On top of a driverless truck, a scanner and a camera need a common stand on a flat aluminium plate, 300 a year. Measure from the scanner's axis and the plate's surface. The scanner, 0.8 kg, has M5 threads on a 52 mm square and a body 55 mm high that must stay under a cover whose inside is 150 up. The camera, 0.16 kg, is held by M4 screws 81 mm ahead, 30 to either side; its lenses sit 39 mm above its base and look out through a window from 113 to 144 mm up. The plate has M6 threads 24 mm behind the axis and 76 ahead, 78 to either side. Other units begin 105 mm to the right, 115 mm to the left and 99 mm ahead, and a cable runs along the middle of the plate. Count on shocks of 2 g.

The camera's window fixes the height: its middle is 128.5 mm up, the lenses sit 39 above their base, so the top face belongs at about 89. The scanner's body then ends at 144, 6 mm under the cover.

I fold a bridge from 3 mm DC01 sheet, 120 mm wide and 136 long, with a foot of 30 mm on each side. The feet reach 90 mm from the middle, clear of the units beside them, and their screws can be reached straight from above. Both ends stay open, and the cable passes underneath.

Two devices of about 1 kg at 2 g push with 20 N. Bent across its 3 mm walls, the bridge gives by a few hundredths of a millimetre at most, which a scanner won't notice.

All holes are laser-cut in the flat blank, so scanner and camera keep their places to each other. Four bends finish it before powder coating.

The model, in OpenSCAD:

```openscad
// Laser riser. z = 0 is the plate's surface; the scanner's axis stands at x = 424, y = 0, and +x is ahead.

$fn = 96;
eps = 0.01;

SIDES = [-1, 1];  // right, left
LASER_X = 424;
RISER_H = 89;
RISER_HALF = 60;
RISER_T = 3;
LASER_SCREWS = [for (u = SIDES, v = SIDES) [LASER_X + u * 26, v * 26]];
RISER_SCREWS = [for (x = [400, 500], s = SIDES) [x, s * (RISER_HALF + 18)]];
FRONT_CAMERA_SCREWS = [for (s = SIDES) [505, s * 30]];
CLEAR_4 = 4.5;
CLEAR_5 = 5.5;
CLEAR_6 = 6.6;

foot = RISER_HALF + 30;
t = RISER_T;
x_back = 382;
x_front = 518;
margin = 20;  // spare width and depth of the profile, trimmed off at the feet

// A raised block on a wide base, with rounded top corners and rounded roots.
module hat(half, top, base, r_top, r_root) {
    offset(r = -r_root) offset(delta = r_root)
        offset(r = r_top) offset(delta = -r_top)
            union() {
                translate([-foot - margin, -margin])
                    square([2 * (foot + margin), margin + base]);
                translate([-half, -margin])
                    square([2 * half, margin + top]);
            }
}

// The section of the bent sheet, in y and z; its inside bend radius is t.
module section() {
    intersection() {
        difference() {
            hat(RISER_HALF, RISER_H, t, 2 * t, t);
            hat(RISER_HALF - t, RISER_H - t, 0, t, 2 * t);
        }
        translate([-foot, -1])
            square([2 * foot, RISER_H + 2]);
    }
}

module holes(d, points, lo, hi) {
    for (p = points)
        translate([p[0], p[1], lo - eps])
            cylinder(d = d, h = hi - lo + 2 * eps);
}

difference() {
    translate([x_back, 0, 0])
        rotate([90, 0, 90])
            linear_extrude(height = x_front - x_back)
                section();
    holes(CLEAR_6, RISER_SCREWS, 0, t);
    holes(CLEAR_5, LASER_SCREWS, RISER_H - t, RISER_H);
    holes(CLEAR_4, FRONT_CAMERA_SCREWS, RISER_H - t, RISER_H);
}
```
